Please design the rear cover of a router's moving head. Datum is the underside of the head's shelf, at the rear plane of the tower above it. The shelf runs 180 mm rearward from there. On it stands an oil pump, 30 to 130 mm behind the plane, with its top 210 mm above the datum. Its 40 mm filler neck rises 80 mm behind the plane on the centre line, with a 46 mm cap between 296 and 316 mm up that users must open from outside. The tower's back sheet starts 391 mm up, and your cover must lap inside it. Flat side plates, 300 mm apart, will be cut to follow your section and welded on. The head accelerates sideways at up to 13 m/s² amid wood dust. Quantity: 120 a year.

The cover only keeps dust and hands off from above and behind, so 2 mm DC01 sheet is enough: it weighs 3.3 kg and pulls about 43 N at full acceleration. One laser-cut strip, 300 mm wide, forms back, top and neck.

The top lies 301 mm up, so the filler cap stands proud of it. A 50 mm hole clears the 46 mm cap by 2 mm all round. The neck goes on to 431 mm and laps 40 mm inside the tower's back sheet. The back stands 380 mm behind the tower and meets the top in a 250 mm radius, formed in small steps on the press brake. The flat part of the top still covers the whole pump. Behind the shelf the underside stays open.

The model, in FreeCAD:

```python
"""Hump."""

import math

import FreeCAD as App
import Part
from FreeCAD import Vector

COVER_T = 2
BLOCK_H = 40
PAD_T = 10
PLATE_T, SEAT_DEEP = 20, 1.5  # SEAT_DEEP sets the shelf's underside 1.5 lower
BEAM = (200, 300, 8)
BEAM_Z = 1370
BEAM_TOP = BEAM_Z + BEAM[1] / 2
CARRIAGE = (300, 740, PLATE_T)
SHELF_Z = BEAM_TOP + PAD_T + BLOCK_H - SEAT_DEEP
CHEEK_TOP, TOWER_BACK, HUMP_TOP, HUMP_BACK, HUMP_R = 2000, 4620, 1870, 5000, 250
OIL_X = 4700
FILLER_D = 50


def section(corners, y):
    """A face across Y from square corners (x, z, radius); radius 0 leaves a corner sharp."""
    points = [Vector(x, y, z) for x, z, r in corners]
    edges, ends = [], []
    for k, (p, (_, _, r)) in enumerate(zip(points, corners)):
        u = (points[k - 1] - p).normalize()
        v = (points[(k + 1) % len(points)] - p).normalize()
        ends.append((p + u * r, p + (u + v) * (r * (1 - math.sqrt(0.5))), p + v * r))
    for k, (start, middle, end) in enumerate(ends):
        if corners[k][2] > 0:
            edges.append(Part.Arc(start, middle, end).toShape())
        edges.append(Part.LineSegment(end, ends[(k + 1) % len(ends)][0]).toShape())
    return Part.Face(Part.Wire(edges))


back, shoulder = HUMP_BACK - TOWER_BACK, HUMP_TOP - SHELF_Z
top = CHEEK_TOP - SHELF_Z
profile = section(
    [
        (back, 0, 0),
        (back, shoulder, HUMP_R),
        (0, shoulder, COVER_T),
        (0, top, 0),
        (-COVER_T, top, 0),
        (-COVER_T, shoulder - COVER_T, 2 * COVER_T),
        (back - COVER_T, shoulder - COVER_T, HUMP_R - COVER_T),
        (back - COVER_T, 0, 0),
    ],
    -CARRIAGE[0] / 2,
)
piece = profile.extrude(Vector(0, CARRIAGE[0], 0))
filler = Part.makeCylinder(FILLER_D / 2, shoulder + COVER_T, Vector(OIL_X - TOWER_BACK, 0, 0))

result = piece.cut(filler)
Part.show(result)
```
